A robot's head turns on an upright shaft, 7.94 mm thick, with a flat 3.2 mm from its axis at each end. Below, a servo horn drives the shaft. Above, a bent yoke carries the head. Design one piece that joins the shaft to either; two a year.

Horn and yoke have the same interface: a flat face with four M3 threads, evenly spaced on a 22 mm circle. Take that face as datum. At the upper place the top bearing of the neck lies 20 mm from it, and the head's weight of about 20 N has to rest on that bearing's inner ring, which is 12.5 mm across. The piece turns there inside a 34 mm bore.

The servo works at 2 N m and is limited to 4. A hex key can reach in from the side, 11 mm from the datum and midway between two of the threads.

Two places and one interface, so a single turned piece serves both, the other way up at the top.

A flange 28 mm across and 4 thick takes four M3 screws. Behind it the body is 16 mm, because the screw heads reach in to 8.25 mm from the axis. The last 2 mm narrow to 12 mm. That end rests on the bearing's inner ring and touches nothing else. The overall length of 20 mm follows from the yoke's height.

The bore is 8 mm, a free fit on the shaft. An M4 set screw, 11 mm from the flange's face, bears on the shaft's flat through a 4 mm wall, which gives it between five and six threads. This is the weak point. I expect it to hold the working 2 N m, but the servo's 4 N m limit has to be tested.

6061 bar is light and quick to turn and drill.

CAD program (FreeCAD, mm):

```python
"""Pan hub."""

import math
import FreeCAD as App
import Part
from FreeCAD import Vector

X = Vector(1, 0, 0)
Z = Vector(0, 0, 1)


def polar(r, angle):
    return r * math.cos(math.radians(angle)), r * math.sin(math.radians(angle))


def circle_of(d, count, start=0):
    return [polar(d / 2, start + 360 * k / count) for k in range(count)]


def at_z(points, z):
    return [(x, y, z) for x, y in points]


CLEAR = {3: 3.4, 4: 4.5, 5: 5.5, 6: 6.6, 8: 9}
LEAD_IN = 0.5
HORN_D = 28
HORN_HOLES = circle_of(22, 4, 45)
PAN_HUB_H = 20
PAN_SCREW_Z = 11


def holes(shape, d, starts, way, depth):
    return shape.cut([Part.makeCylinder(d / 2, depth, Vector(*p), way) for p in starts])


def outline(points):
    corners = [Vector(x, 0, z) for x, z in points]
    return Part.Face(Part.makePolygon(corners + corners[:1]))


# Half section of a turned piece from z = 0. Outer corners are chamfered.
section = outline([
    (HORN_D / 2 - LEAD_IN, 0),
    (HORN_D / 2, LEAD_IN),
    (HORN_D / 2, 4 - LEAD_IN),
    (HORN_D / 2 - LEAD_IN, 4),
    (16 / 2, 4),
    (16 / 2, PAN_HUB_H - 2 - LEAD_IN),
    (16 / 2 - LEAD_IN, PAN_HUB_H - 2),
    (12 / 2, PAN_HUB_H - 2),
    (12 / 2, PAN_HUB_H - LEAD_IN),
    (12 / 2 - LEAD_IN, PAN_HUB_H),
    (8 / 2 + LEAD_IN, PAN_HUB_H),
    (8 / 2, PAN_HUB_H - LEAD_IN),
    (8 / 2, LEAD_IN),
    (8 / 2 + LEAD_IN, 0),
])

hub = section.revolve(Vector(0, 0, 0), Z, 360)
hub = holes(hub, CLEAR[3], at_z(HORN_HOLES, 0), Z, 4)
hub = holes(hub, 4, [(0, 0, PAN_SCREW_Z)], X, 10)

result = hub.removeSplitter()
Part.show(result)
```
